- Carries a stacker's power electronics, so that they can be wired on a bench and fitted as one unit.
- Datum: y from the truck's centre line, z from the floor, in mm.
- It lies on the rear of an 8 mm steel bulkhead with M8 threads at y = -388 and -140, z = 372 and 575.
- A cable window in the bulkhead, y = -235 to -145 and z = 720 to 764, must stay open, with 3 for its trim.
- Devices, centre, foot and screw pitch: motor controller (-325, 680), 140 x 172, 116 x 156; steering driver (-195, 640), 92 x 140, 76 x 124; contactors (-355, 505) and (-280, 505), 84 upright; fuse holders (-310, 415), (-182, 415), (-195, 535), 124, 88 and 84 across.
- All take M5 x 12 screws through 5 thick feet.
- The motor controller's foot gives off heat.
- 300 a year.

The devices need a flat, threaded base that also leads heat away, so the plate is 8 mm aluminium 6061-T6. It spreads the controller's heat over its area and into the bulkhead. An M5 x 12 screw reaches 7 mm into it, enough thread, and ends before the steel behind.

The outline is 276 mm wide and 412 mm high, with one step. From y = -246 towards the centre line it stops at z = 714, 6 mm under the cable window; beside the window it keeps 11 mm away. The tall part carries the motor controller.

Laser cutting gives the outline with 8 mm corners. Four 9 mm holes take the mounting screws, and 18 holes are drilled and tapped M5. It stays unpainted, which keeps the contact faces bare.

The model, in FreeCAD:

```python
"""Controller plate."""

import FreeCAD as App
import Part
from FreeCAD import Vector

SIDES = (-1, 1)
REAR = Vector(1, 0, 0)
CLEARANCE = {3: 3.4, 4: 4.5, 5: 5.5, 6: 6.6, 8: 9, 10: 11, 12: 13.5, 16: 17.5, 24: 25}
PLATE = 8
BULK_X = 562
BAY_X = BULK_X + PLATE
PANEL_X = BAY_X + PLATE
PANEL_SCREWS = [(y, z) for y in (-388, -140) for z in (372, 575)]
DEVICES = {"controller": (-325, 680, 58, 78), "driver": (-195, 640, 38, 62), "main": (-355, 505, 0, 42), "pump": (-280, 505, 0, 42), "fuse": (-310, 415, 62, 0), "pump fuse": (-182, 415, 44, 0), "branch": (-195, 535, 42, 0)}  # y, z, half pitches of the screws


def at_x(points, x):
    return [Vector(x, y, z) for y, z in points]


def holes(points, way, diameter, depth):
    """Cutters for holes into the face that looks along the way."""
    return [Part.makeCylinder(diameter / 2, depth, point, way * -1) for point in points]


def device_screws(name):
    y, z, across_half, up_half = DEVICES[name]
    return sorted({(y + a * across_half, z + b * up_half) for a in SIDES for b in SIDES})


corners = at_x([(-402, 358), (-126, 358), (-126, 714), (-246, 714), (-246, 770), (-402, 770)], BAY_X)
part = Part.Face(Part.makePolygon(corners + corners[:1])).extrude(REAR * PLATE)
part = part.makeFillet(8, [e for e in part.Edges if e.BoundBox.XLength > PLATE / 2])

cutters = holes(at_x(PANEL_SCREWS, PANEL_X), REAR, CLEARANCE[8], PLATE)
cutters += holes(at_x([p for name in DEVICES for p in device_screws(name)], PANEL_X), REAR, 5, PLATE)

result = part.cut(cutters)
Part.show(result)
```
